- Base of a 25 g folding toy quadcopter, used outdoors; 200,000 a year.
- Datum: craft's centre on the ground; y to the tail, z up, mm.
- Arms turn on axes (±16.5, ±18.7): bore 3.1, underside z 17.9, open 22° toward the ends, folding 100°. Rim radius 4.1, with 0.5 deep notches facing the centreline when open and stowed. Recess under each root: outside radius 2.35, below z 19.45, 38° to 228° behind the arm.
- Frame sockets, 3.02 wide, land at z 22 on these axes; screws 1.4 x 6.
- Cell 17 x 27 x 6.5, centre y 1, on a 0.5 pad.
- Board underside z 16.8; screws at (0, -16.3), (-0.5, 21.4).
- Camera 6 x 6 x 2.6, front y -22.6, axis z 12.9; its lens, 4 across, stands 2 out of the front and looks forward.
- Canopy hooks x ±11.55, y 1.5, 4 wide, catching at z 17.3.
- Charging socket 4.25 x 3.5, x 4.4, under the board at the tail.
- A propeller blocked at its blade tip, 2.0 mN·m about the arm's axis, must not fold an open arm. Falls: 0.25 J on a foot 15 from its axis.

One piece has to locate everything, so I mould it in ABS, which is stiff and holds its size. Walls are 0.9 mm in the belly and 1.1 mm in the upright band.

Each arm gets a 3 mm post with a 0.3 mm root fillet, hollow for the screw, on a 1.3 mm lug. Two knees, about 4.3 mm deep at the wall, carry landing loads into the side. The fall may still bend a lug, as the arm gives little.

The recess spans 190°, so a 90° curved wall in it stops the arm after 100°.

To hold the arm, I free a tongue of the side wall with a 1 mm slit. Its nib presses 0.15 mm into a notch and is lifted 0.65 mm between notches. The tongue bends straight away from the pivot, so the rim's drag runs along its length.

Ribs leave the cell about 0.5 mm of play. Three slides form the hook windows, slits and camera port.

The part in build123d (millimetres):

```python
"""Chassis."""

import functools
import math
from build123d import *

PIVOT_X, PIVOT_Y = 16.5, 18.7
OPEN = 22                         # an open arm points this far toward its end of the body
CORNERS = {"front left": (1, -1), "rear left": (1, 1), "front right": (-1, -1), "rear right": (-1, 1)}
WALL, BAND_WALL, RIB, DRAFT, LEAST_DRAFT = 0.9, 1.1, 1.1, 1, 0.6
NOSE, TAIL, BODY_HALF, PLAN_R, CORNER_R = -29.5, 30.5, 12.8, 105, 0.8
RIM_TOP, RIM_R = 21.8, 110        # the arched seam between canopy and chassis
BELLY, CREASE, PARTING, SHELF, DECK = 7.4, 16, 16.5, 17.8, 21.5
BELLY_HALF, BELLY_NOSE, BELLY_R = 10.8, -23.8, 1.2
BELLY_TAIL = 27
FLOOR = BELLY + WALL
VENT_L, VENT_W, VENT_X, VENT_Y, VENT_PITCH, VENTS = 5, 1.2, 4.8, 16.4, 2.4, 2
HOOK_X = 11.55
HOOK_W = 4
HOOK_END = 16.2
HOOK_CATCH = 17.3
HOOK_Y, KEY_X, KEY_Y, KEY_TOP = 1.5, 10, -1.8, 19      # the hooks stand off the middle, and land on two ribs if the canopy is turned round
SLACK = 0.15                      # behind each catch and round what is only located
LUG_R = 4.2
LUG_FLARE = 18
SHELF_FLARE = 10                  # the lower lugs
FRAME_HALF, FRAME_END = 9, 19.5   # deck between the lugs
SCREW_L = 6
PILOT_D = 1.1
POST_D = 3
POST_TOP = 22
POST_TAPER = 0.04
POST_FILLET = 0.3
ROOT_R = 4.1
KNEES, KNEE_H = [((9.6, 20.05), (18.5, 20.6)), ((10.6, 12.2), (19, 17.6))], 4.6  # two knees under each lower lug, from the wall outward
STOP_IN, STOP_OUT, STOP_TOP, STOP_AT, STOP_SPAN = 2.5, 4.1, 19.3, 38, 90        # curved stop on each lower lug
TONGUE_ROOT, TONGUE_END, TONGUE_IN, TONGUE_OUT, TONGUE_TOP = 11, 19.4, 11.55, 12.5, 21.2
TONGUE_TURN = 12.5                # its outer face turns toward the pivot here, clear of the slit's round end
SLIT, SLIT_END = 1, 16.8          # a slide forms the slit under the tongue, as far as the post lets it pass
NIB_W, NIB_R, NIB_SLOPE, PRELOAD, NOTCH = 1.3, 0.3, 62, 0.15, 0.5
ARM_TOP = 20.7
CELL_W = 17
CELL_L = 27
CELL_Y, CELL_PLAY = 1, 0.5
BOARD_Z = 16.8
BOARD_SCREWS = [(0, -16.3), (-0.5, 21.4)]
REST_Y = 7
SOCKET_AT = (4.4, 26.05)
SOCKET_SIZE = (4.25, 5.5, 3.5)
LENS_Y, LENS_Z, LENS_BLOCK, LENS_DEEP, LENS_D, LENS_OUT = -22.6, 12.9, 6, 2.6, 4, 2
UP = (Align.CENTER, Align.CENTER, Align.MIN)
DOWN = (Align.CENTER, Align.CENTER, Align.MAX)
OUT = (Align.MIN, Align.CENTER)


def polar(r, angle):
    return r * math.cos(math.radians(angle)), r * math.sin(math.radians(angle))


def hand(corner):
    """+1 where the arm folds anticlockwise and the propeller turns clockwise, seen from above; -1 on the other diagonal."""
    return -math.prod(CORNERS[corner])


def lug_place(corner):
    """On the pivot, with x along the open arm."""
    sx, sy = CORNERS[corner]
    return Location((sx * PIVOT_X, sy * PIVOT_Y, 0), (0, 0, (0 if sx > 0 else 180) - hand(corner) * OPEN))


def half_width(y, most=BODY_HALF):
    return most - PLAN_R + math.sqrt(PLAN_R**2 - y**2)


def rim_z(y):
    return RIM_TOP - RIM_R + math.sqrt(RIM_R**2 - y**2)


def sector(r0, r1, start, end):
    with BuildSketch() as sketch:
        with BuildLine():
            inner = CenterArc((0, 0), r0, start, end - start)
            outer = CenterArc((0, 0), r1, start, end - start)
            Line(inner @ 0, outer @ 0)
            Line(inner @ 1, outer @ 1)
        make_face()
    return sketch.sketch


def tooth(radius, slope, width, length):
    """A wedge with its rounded tip on the origin, pointing along x; its flanks rise at slope."""
    apex, flank = radius / math.cos(math.radians(slope)) - radius, width / 2 * math.tan(math.radians(slope))
    with BuildSketch() as sketch:
        Polygon((apex, 0), (apex - flank, width / 2), (-length, width / 2), (-length, -width / 2), (apex - flank, -width / 2), align=None)
        fillet(sketch.vertices().sort_by(Axis.X)[-1], radius)
    return sketch.sketch


def plan(z, half, nose, tail, corner):
    """The body's outline at one height: two arcs between square ends."""
    with BuildSketch(Plane.XY.offset(z)) as sketch:
        with BuildLine():
            left, right = (ThreePointArc((s * half_width(nose, half), nose), (s * half, 0), (s * half_width(tail, half), tail)) for s in (1, -1))
            Line(left @ 0, right @ 0)
            Line(left @ 1, right @ 1)
        make_face()
        fillet(sketch.vertices(), corner)
    return sketch.sketch


def band(z, grow, corner=CORNER_R):
    return plan(z, BODY_HALF + grow, NOSE - grow, TAIL + grow, corner)


@functools.cache
def hull():
    """The outside of the chassis: an upright band over a faceted belly."""
    slope = math.tan(math.radians(LEAST_DRAFT))
    widest = slope * (RIM_TOP - PARTING)
    with BuildPart() as part:
        loft([plan(BELLY, BELLY_HALF, BELLY_NOSE, BELLY_TAIL, 2 * BELLY_R), band(CREASE, widest - 2 * slope * (PARTING - CREASE)), band(PARTING, widest), band(RIM_TOP + 0.2, 0)], ruled=True)
        fillet(part.faces().sort_by(Axis.Z)[0].edges(), BELLY_R)
    return part.part


@functools.cache
def hull_room():
    with BuildPart() as part:
        loft([plan(FLOOR, BELLY_HALF - 0.75, BELLY_NOSE + 0.55, BELLY_TAIL - 0.65, 1.6), band(CREASE + 0.1, -BAND_WALL - 0.055, 0.4), band(DECK + 1, 0.01 - BAND_WALL, 0.4)], ruled=True)
        fillet(part.faces().sort_by(Axis.Z)[0].edges(), 0.4)
    return part.part


@functools.cache
def under_rim():
    """All that lies under the seam."""
    reach = 45
    with BuildPart() as part:
        with BuildSketch(Plane.YZ):
            with BuildLine():
                arch = ThreePointArc(*[(y, rim_z(y)) for y in (-reach, 0, reach)])
                Polyline(arch @ 0, (-reach, -10), (reach, -10), arch @ 1)
            make_face()
        extrude(amount=reach, both=True)
    return part.part


def lug_outline(grow=0.0, flare=LUG_FLARE):
    """The four lugs and the deck between them."""
    pivot, x, y = Vector(PIVOT_X, PIVOT_Y), FRAME_HALF + grow, FRAME_END + grow
    mid_side, tip, end_side = (pivot + polar(LUG_R + grow, a) for a in (OPEN + flare - 90, OPEN, OPEN + 90))
    waist = (x, mid_side.Y - (mid_side.X - x) * math.tan(math.radians(OPEN + flare)))
    neck = (end_side.X - (end_side.Y - y) / math.tan(math.radians(OPEN)), y)
    with BuildSketch() as lugs:
        with BuildLine():
            FilletPolyline((x, 0), waist, mid_side, radius=2.5 - grow)
            ThreePointArc(mid_side, tip, end_side)
            FilletPolyline(end_side, neck, (0, y), radius=2.5 - grow)
            mirror(about=Plane.YZ)
            mirror(about=Plane.XZ)
        make_face()
    with BuildSketch() as sketch:
        Rectangle(4 * PIVOT_X, 4 * PIVOT_Y)
        add(lugs.sketch, mode=Mode.INTERSECT)
    return sketch.sketch


@functools.cache
def chassis_side_holes():
    """Windows for the canopy's hooks, slits under the tongues and the camera's port, each with the way that its slide draws."""
    holes = {}
    for way, side in (("+X", 1), ("-X", -1)):
        with BuildPart() as windows:
            with BuildSketch(Plane.YZ.offset(side * (HOOK_X - 0.4))), Locations((HOOK_Y, (HOOK_CATCH + HOOK_END) / 2)):
                RectangleRounded(HOOK_W + 0.6, HOOK_CATCH - HOOK_END + 2 * SLACK, 0.2)
            extrude(amount=2, dir=(side, 0, 0), taper=-1)
            with BuildSketch(Plane.YZ.offset(side * KEY_X)) as slit:
                with Locations(((TONGUE_ROOT + SLIT_END) / 2, SHELF + SLIT / 2)):
                    Rectangle(SLIT_END - TONGUE_ROOT, SLIT + 0.04)
                fillet(slit.vertices().group_by(Axis.X)[0], 0.45)
                mirror(about=Plane.YZ)
            extrude(amount=PIVOT_X + LUG_R + 1 - KEY_X, dir=(side, 0, 0), taper=-LEAST_DRAFT)
        holes[way] = windows.part
    with BuildPart() as port:
        with Locations(Location((0, LENS_Y - LENS_OUT + 0.5, LENS_Z), (90, 0, 0))):
            Cone(LENS_D / 2 + 0.1, LENS_D / 2 + 0.7, 6, align=UP)
    return holes | {"-Y": port.part}


@functools.cache
def chassis_knees():
    with BuildPart() as knees:
        for start, end in KNEES:
            way = Vector(end) - Vector(start)
            for depth, length in ((0, way.length), (KNEE_H, 0.1)):
                with BuildSketch(Plane((*start, PARTING - depth), way, (0, 0, 1))):
                    Rectangle(length, RIB - 2 * depth * math.tan(math.radians(LEAST_DRAFT)), align=OUT)
            loft(ruled=True)
        mirror(about=Plane.YZ)
        mirror(about=Plane.XZ)
    return knees.part


@functools.cache
def chassis_tongues():
    """The four detent springs. Each bends straight away from its pivot, and takes the rim's drag along its length."""
    bottom, wall, tip = SHELF + SLIT, half_width(TONGUE_ROOT), PIVOT_X - ROOT_R + NOTCH + PRELOAD
    with BuildPart() as tongues:
        with BuildSketch(Plane.XY.offset(bottom)):
            Polygon((wall - BAND_WALL + 0.1, TONGUE_ROOT - 0.5), (wall, TONGUE_ROOT - 0.5), (wall - 0.05, TONGUE_TURN), (TONGUE_OUT, SLIT_END), (TONGUE_OUT, TONGUE_END),
                    (TONGUE_IN, TONGUE_END), (TONGUE_IN, SLIT_END), (wall - BAND_WALL - 0.07, TONGUE_ROOT + 0.6), align=None)
        extrude(amount=TONGUE_TOP - bottom)
        for z, back in ((bottom, 0), (ARM_TOP, 0), (TONGUE_TOP, NOTCH)):  # the nib, with a lead-in for the arm
            with BuildSketch(Plane.XY.offset(z)), Locations((tip - back, PIVOT_Y)):
                add(tooth(NIB_R, NIB_SLOPE, NIB_W, 0.9))
        loft(ruled=True)
        mirror(about=Plane.YZ)
        mirror(about=Plane.XZ)
    return tongues.part


@functools.cache
def chassis_nib_holes():
    """A small hole in each lower lug, through which the mould forms the underside of the nib."""
    with BuildPart() as holes:
        with BuildSketch(Plane.XY.offset(SHELF + SLIT)), Locations((TONGUE_IN - 0.02, SLIT_END - 0.05)):
            RectangleRounded(1.6, TONGUE_END - SLIT_END + 0.12, 0.05, align=Align.MIN)
        extrude(amount=PARTING - SHELF - SLIT, taper=-1.5)
        mirror(about=Plane.YZ)
        mirror(about=Plane.XZ)
    return holes.part


def post():
    top = POST_D / 2 - POST_TAPER
    with BuildPart() as part:
        with BuildSketch(Plane.XZ):
            with BuildLine():
                root = RadiusArc((POST_D / 2 + POST_FILLET, SHELF), (POST_D / 2, SHELF + POST_FILLET), POST_FILLET)
                Polyline(root @ 1, (top, POST_TOP - 0.2), (top - 0.15, POST_TOP), (0, POST_TOP), (0, SHELF), root @ 0)
            make_face()
        revolve(axis=Axis.Z)
    return part.part


@functools.cache
def chassis_shell():
    lugs = [lug_place(c) for c in CORNERS]
    with BuildPart() as shelves:
        with BuildSketch(Plane.XY.offset(PARTING)):
            add(lug_outline(flare=SHELF_FLARE))
        extrude(amount=SHELF - PARTING, taper=2)
    with BuildPart() as stands:  # rests for the board, ribs round the cell, the camera's pocket
        with BuildSketch(Plane.XY.offset(BOARD_Z)):
            with Locations(*[(s * (CELL_W / 2 + CELL_PLAY + 2.5), y) for s in (1, -1) for y in (-REST_Y, REST_Y)]):
                Rectangle(5, RIB)
            with Locations(*BOARD_SCREWS):
                Circle(POST_D / 2)
        extrude(amount=BELLY - BOARD_Z, taper=-LEAST_DRAFT)
        with BuildSketch(Plane.XY.offset(KEY_TOP)), Locations(*[(s * (KEY_X + 1.5), KEY_Y) for s in (1, -1)]):
            Rectangle(3, RIB)
        extrude(amount=BELLY - KEY_TOP, taper=-LEAST_DRAFT)
        with BuildSketch(Plane.XY.offset(FLOOR + 2.5)), Locations(*[(0, CELL_Y + s * (CELL_L / 2 + CELL_PLAY + RIB / 2)) for s in (1, -1)]):
            Rectangle(4, RIB)
        extrude(amount=-3, taper=-DRAFT)
        with BuildSketch(Plane.XY.offset(LENS_Z - 1)), Locations((0, LENS_Y + LENS_DEEP / 2)):
            Rectangle(LENS_BLOCK + 2 * (SLACK + RIB), LENS_DEEP + 2 * (SLACK + RIB))
            Rectangle(LENS_BLOCK + 2 * SLACK, LENS_DEEP + 2 * SLACK, mode=Mode.SUBTRACT)
            Rectangle(LENS_D + 0.6, 8, mode=Mode.SUBTRACT)
        extrude(amount=BELLY - LENS_Z, taper=-LEAST_DRAFT)
        with Locations((0, LENS_Y + LENS_DEEP / 2, LENS_Z - LENS_BLOCK / 2)):
            Box(LENS_BLOCK + 1, RIB, 2, align=DOWN)
    with BuildPart() as room:
        add(hull_room())
        add(stands.part, mode=Mode.SUBTRACT)
    with BuildPart() as kept:  # the wall rises to the frame under each lug
        with BuildSketch(Plane.XY.offset(PARTING)):
            add(lug_outline(0.05))
        extrude(amount=DECK - PARTING, taper=DRAFT)
        add(under_rim())
    with BuildPart() as bays:  # room for the tongues to bend
        with BuildSketch(Plane.XY.offset(SHELF)), Locations((FRAME_HALF, TONGUE_ROOT + 0.6)):
            Rectangle(5, TONGUE_END - TONGUE_ROOT - 0.5, align=Align.MIN)
        extrude(amount=5, taper=-DRAFT)
        mirror(about=Plane.YZ)
        mirror(about=Plane.XZ)
    with BuildPart() as chassis:
        add(hull())
        add(kept.part, mode=Mode.INTERSECT)
        add(shelves.part)
        add(chassis_knees())
        add(room.part, mode=Mode.SUBTRACT)
        add(bays.part, mode=Mode.SUBTRACT)
        add(chassis_nib_holes(), mode=Mode.SUBTRACT)
        add(chassis_tongues())
        with BuildSketch(Plane.XY.offset(SHELF)):  # stops
            for c in CORNERS:
                with Locations(lug_place(c)):
                    add(sector(STOP_IN, STOP_OUT, *sorted(-hand(c) * a for a in (STOP_AT, STOP_AT + STOP_SPAN))))
        extrude(amount=STOP_TOP - SHELF, dir=(0, 0, 1))
        with Locations(*lugs):  # pivot posts
            add(post())
        with Locations(*[p * Pos(0, 0, POST_TOP) for p in lugs]):
            Cone(PILOT_D / 2 - 0.05, PILOT_D / 2, POST_TOP - PARTING, align=DOWN, mode=Mode.SUBTRACT)
        with Locations(*[(x, y, BOARD_Z) for x, y in BOARD_SCREWS]):
            Cone(PILOT_D / 2 - 0.06, PILOT_D / 2, SCREW_L, align=DOWN, mode=Mode.SUBTRACT)
        with BuildSketch(Plane.XY.offset(BELLY)):  # vents at both ends of the cell
            with GridLocations(2 * VENT_X, 2 * VENT_Y, 2, 2), GridLocations(0, VENT_PITCH, 1, VENTS):
                SlotOverall(VENT_L, VENT_W)
        extrude(amount=FLOOR + 0.05 - BELLY, taper=-2, mode=Mode.SUBTRACT)
        with BuildSketch(Plane.XY.offset(BOARD_Z - SOCKET_SIZE[2] - 0.3)), Locations((SOCKET_AT[0], TAIL)):  # notch for the charging socket
            Rectangle(SOCKET_SIZE[0] + 0.6, 7)
        extrude(amount=6, taper=-DRAFT, mode=Mode.SUBTRACT)
    return chassis.part


with BuildPart() as chassis:
    add(chassis_shell())
    add(list(chassis_side_holes().values()), mode=Mode.SUBTRACT)

result = chassis.part
```
